On the forearm of a bomb disposal robot, a box has to carry a forward-looking camera and the driver board of two 60 W joint motors, keep out rain and hose water, and lead the board's heat away; 100 are needed a year. Measured from the middle of the 40 mm wide tube's top face, in the plane of the box's front (X forward, Y up, Z right), the tube offers two M4 rivet nuts at X 5.5, Z ±12, whose 6.9 mm heads stand 0.5 proud, and a 20 mm wire hole at X -27, Z 0. The camera's 18 mm spigot is 28 long, has a levelling flat on its right, 8 from its axis and centred 4 behind the camera's shoulder, and lies at Y 29, Z 49; the board is 54 x 36 with two M3 holes 46 apart, an M12 socket with flats 10.5 apart, facing left and right, must point down beside the tube, and the back has to open for wiring.

The box has to seal, seat a camera squarely and act as a heat sink, so I mill it from 6061-T6. At 100 a year a casting die wouldn't pay.

It is 92 wide, 44 high and 41 deep, and overhangs to the right. There the camera fits beside the board, and the socket's hole at Z 29 lies outside the tube's edge at 20. The walls are 3 mm and the front is 4. Two posts hold the board 5 mm off the front wall, so a soft pad can pass its heat into the metal.

A collar 25 across and 8 long lengthens the camera's seat to 12 mm. An M4 set screw in its side bears on the flat and levels the picture.

The feet form a 4 mm flange ahead of the front wall, where a key reaches them. Recesses of 7.2 x 0.7 clear the rivet nuts' heads at the sides and by 0.2 above. At 0.5 deep they would leave nothing above them, and a slightly high head would lift the box off the tube. The 0.7 leaves 3.3 mm of flange. The floor is bedded on the tube in flange sealant, which shuts the joint round the wire hole. The cavity's 10 mm corner radii suit the cutter and leave metal for the lid's four M2.5 threads.

CAD program (CadQuery, mm):

```python
"""Camera box."""

import cadquery as cq

JOINT_HOLES = [(-23, 0), (23, 0)]
BOX_L = 41
BOX_H = 44
BOX_Z = (-28, 64)
BOX_WALL = 3
BOX_FRONT = 4
BOX_LENS, BOX_SOCKET, BOX_WAY, BOX_FEET = (29, 49), (29, -29), (0, -27), [(-12, 5.5), (12, 5.5)]
COLLAR_D = 25
COLLAR_L = 8
CAMERA_SPIGOT = 18
BOX_LID_SCREWS = [(y, z) for y in (4, BOX_H - 4) for z in (BOX_Z[0] + 4, BOX_Z[1] - 4)]
BOX_BOARD = (22, 9.5)
BOX_LIFT = 5
ANTENNA_NECK = (12, 10.5, 15)
RIVET_HEAD = 0.5
RIVET_SPOT = 7.2
LEAD_IN = 0.5
PITCH = {2: 0.4, 2.5: 0.45, 3: 0.5, 4: 0.7, 5: 0.8, 6: 1, 8: 1.25}
CLEAR = {2: 2.4, 2.5: 2.9, 3: 3.4, 4: 4.5, 5: 5.5, 6: 6.6, 8: 9}
ALONG_X, ALONG_Y = "YZ", "ZX"  # points on them are (y, z) and (z, x)


def bosses(d, z0, z1, at, plane):
    """Cylinders from z0 to z1 along the plane's normal."""
    return cq.Workplane(plane).workplane(offset=z0).pushPoints(at).circle(d / 2).extrude(z1 - z0)


def tapped(size, z0, z1, at, plane):
    """Blind threads from the face z0 up to z1; the tap drill goes two pitches deeper."""
    drill = bosses(size - PITCH[size], z0, z1 + 2 * PITCH[size], at, plane)
    return bosses(size, z0, z1, at, plane).union(drill)


def socket_hole(at, z0, z1, plane, neck=ANTENNA_NECK):
    """The cut-out for a socket or switch, with two flats that keep it from turning."""
    flats = (
        cq.Workplane(plane)
        .workplane(offset=z0)
        .center(*at)
        .rect(neck[1] + 0.2, neck[0] + 1)
        .extrude(z1 - z0)
    )
    return bosses(neck[0] + 0.2, z0, z1, [at], plane).intersect(flats)


def camera_box(wire_way, feet):
    """Holds a camera and a joint driver. Its front face is x = 0. A set screw in the collar bears on the camera's flat, which levels the picture."""
    (left, reach), (right, _) = feet
    height = BOX_Z[1] - BOX_Z[0]
    middle = (BOX_H / 2, (BOX_Z[0] + BOX_Z[1]) / 2)

    shell = (
        cq.Workplane(ALONG_X)
        .center(*middle)
        .rect(BOX_H, height)
        .extrude(-BOX_L)
        .edges("|X")
        .fillet(4)
    )
    room = (
        cq.Workplane(ALONG_X)
        .workplane(offset=-BOX_FRONT)
        .center(*middle)
        .rect(BOX_H - 2 * BOX_WALL, height - 2 * BOX_WALL)
        .extrude(BOX_FRONT - BOX_L)
        .edges("|X")
        .fillet(10)
    )
    foot = cq.Workplane("XY", origin=(0, 0, left - 6)).box(
        reach + 5.5, 4, right - left + 12, centered=False
    )
    posts = [(BOX_BOARD[0] + y, BOX_BOARD[1] + x) for x, y in JOINT_HOLES]

    body = (
        shell
        .union(foot)
        .union(bosses(COLLAR_D, 0, COLLAR_L, [BOX_LENS], ALONG_X))
        .cut(room)
        .union(bosses(6.5, -BOX_FRONT - BOX_LIFT, -BOX_FRONT, posts, ALONG_X))
        .cut(tapped(3, -BOX_FRONT - BOX_LIFT, -BOX_FRONT + 0.4, posts, ALONG_X))
        .cut(tapped(2.5, -BOX_L, 6 - BOX_L, BOX_LID_SCREWS, ALONG_X))
    )
    body = (
        body.copyWorkplane(cq.Workplane(ALONG_X, origin=(COLLAR_L, 0, 0)))
        .pushPoints([BOX_LENS])
        .cskHole(CAMERA_SPIGOT, CAMERA_SPIGOT + 2 * LEAD_IN, 90)
    )
    return (
        body
        .cut(bosses(4, BOX_LENS[1], BOX_Z[1], [(COLLAR_L / 2, BOX_LENS[0])], "XY"))
        .cut(bosses(19, 0, BOX_WALL, [wire_way], ALONG_Y))
        .cut(bosses(CLEAR[4], 0, 4, feet, ALONG_Y))
        .cut(bosses(RIVET_SPOT, 0, RIVET_HEAD + 0.2, feet, ALONG_Y))  # a slightly high head must not lift the box
    )


box = camera_box(BOX_WAY, BOX_FEET)

result = box.cut(socket_hole(BOX_SOCKET, 0, BOX_WALL, ALONG_Y))
```
